Job: guide a sliding rod of 15.94 mm at the front of a 25 mm air cylinder, and turn with it through 270 degrees. Datum: rear face of the 20 x 32 x 7 ball bearing that carries this part; z runs rearward.
- The bearing spans z = -7 to 0, held by a 20 x 1.2 circlip. Ahead of it is a free space 29 mm across and 31.8 mm long.
- The 25 mm bore starts at z = 0.2.
- Fit one lip seal 25 x 19 x 3.2 against the bore and one rod seal 16 x 20 x 3.2. The bore's seal must sit ahead of an air inlet at z = 12.2, which feeds the space behind this part.
- A cushion ring, 21 mm outside and 4 mm long with a 21.7 mm barb, snaps into the rear end. Its striking face is at z = 19.2.
- The piston presses forward with 328 N at 8 bar; side load is 23 N.

Make 1,200 a year.

Every surface is round and the bore is a sliding bearing, so I turn it from phosphor bronze. It is 33 mm long, and the rod has 25 mm of guide ahead of its seal.

A shoulder against the bearing takes the piston's push: 328 N on the ring between 20 and 23.5 mm is about 3 MPa. The circlip groove ahead of the bearing holds it the other way.

The two seal grooves must not overlap. The outer one goes down to 19 mm and the inner one out to 20 mm, so at one place they would cut the sleeve in two. I set the outer at z = 3.2 and the inner at z = 9.2.

Beside the outer seal the sleeve is 24.4 mm, which keeps it 0.3 mm off the bore. Behind that it drops to 23.5 mm, so air from the inlet can flow past. The rear recess is 2 mm deep with a groove for the cushion's barb.

The model, in CadQuery:

```python
"""Guide sleeve. The rod slides in it. It turns in a ball bearing, so that a piston pressed against it doesn't brake the swivel.

It is drawn from its front end, with z rearward: the brief's datum, the bearing's rear face, is at z = 15.8 here.
"""

import cadquery as cq

BORE = 25
STROKE = 25
CAP_L = 26
EDGE, LEAD = 0.3, 0.5  # a broken edge, a lead-in
B6804 = (20, 32, 7)
BEARING_PLAY = 0.2
ROD_D = 16
X_PISTON = 70
SEAL_ROOT = 19
SEAL_GROOVE = 3.5
CUSHION_D = 21
CUSHION_L = 4
CUSHION_SUNK = 2
BARB, BARB_GROOVE = 0.35, 1.1  # the cushion snaps into a groove in its seat
LAND_D, AIRWAY_D = 24.4, 23.5  # the sleeve in the bore: ahead of its outer seal, and where the air passes
X_SLEEVE = 10
X_SLEEVE_END = X_PISTON - STROKE - (CUSHION_L - CUSHION_SUNK)
X_CAP_BEARING = CAP_L - BEARING_PLAY - B6804[2]
X_SLEEVE_SEAL, X_ROD_SEAL, ROD_SEAL_D = 29, 35, 20
CLIP_ROOT = 19
CLIP_GROOVE = 1.3


def broken(section):
    """The corners (radius, z) of a turned section, with its chamfers worked in."""
    corners, points = [cq.Vector(p[0] / 2, p[1]) for p in section], []
    for k, (here, given) in enumerate(zip(corners, section)):
        beside = (corners[k - 1], corners[(k + 1) % len(corners)])
        points += [here + (other - here).normalized() * given[2] for other in beside] if len(given) > 2 else [here]
    return [(p.x, p.y) for p in points]


def turned(section):
    return cq.Workplane("XZ").polyline(broken(section)).close().revolve(360, (0, 0, 0), (0, 1, 0))


def groove(root, rim, z, width):
    return turned([(root, z), (rim, z), (rim, z + width), (root, z + width)])


SLEEVE_L = X_SLEEVE_END - X_SLEEVE
SLEEVE_CLIP = X_CAP_BEARING - CLIP_GROOVE - X_SLEEVE
SLEEVE_SHOULDER = X_CAP_BEARING + B6804[2] - X_SLEEVE
SLEEVE_SEAL, SLEEVE_ROD_SEAL = X_SLEEVE_SEAL - X_SLEEVE, X_ROD_SEAL - X_SLEEVE
SLEEVE = [(19.6, 0, LEAD), (19.6, SLEEVE_CLIP - 3), (B6804[0], SLEEVE_CLIP - 2), (B6804[0], SLEEVE_SHOULDER), (AIRWAY_D, SLEEVE_SHOULDER),
          (LAND_D, SLEEVE_SHOULDER + 1), (LAND_D, SLEEVE_SEAL + 1), (AIRWAY_D, SLEEVE_SEAL + 2), (AIRWAY_D, SLEEVE_L, EDGE),
          (CUSHION_D, SLEEVE_L, EDGE), (CUSHION_D, SLEEVE_L - CUSHION_SUNK), (ROD_D, SLEEVE_L - CUSHION_SUNK, LEAD), (ROD_D, 0, LEAD)]


def barb_seat(d, z):
    """Root diameter, place and width of the groove that takes the cushion's barb."""
    return d + 2 * BARB + 0.1, z, BARB_GROOVE


SLEEVE_CATCH = barb_seat(CUSHION_D, SLEEVE_L - CUSHION_SUNK)

sleeve = (
    turned(SLEEVE)
    .cut(groove(CLIP_ROOT, BORE, SLEEVE_CLIP, CLIP_GROOVE))
    .cut(groove(SEAL_ROOT, BORE, SLEEVE_SEAL, SEAL_GROOVE))
    .cut(groove(ROD_D - 1, ROD_SEAL_D, SLEEVE_ROD_SEAL, SEAL_GROOVE))
    .cut(groove(CUSHION_D - 1, *SLEEVE_CATCH))
)

result = sleeve
```
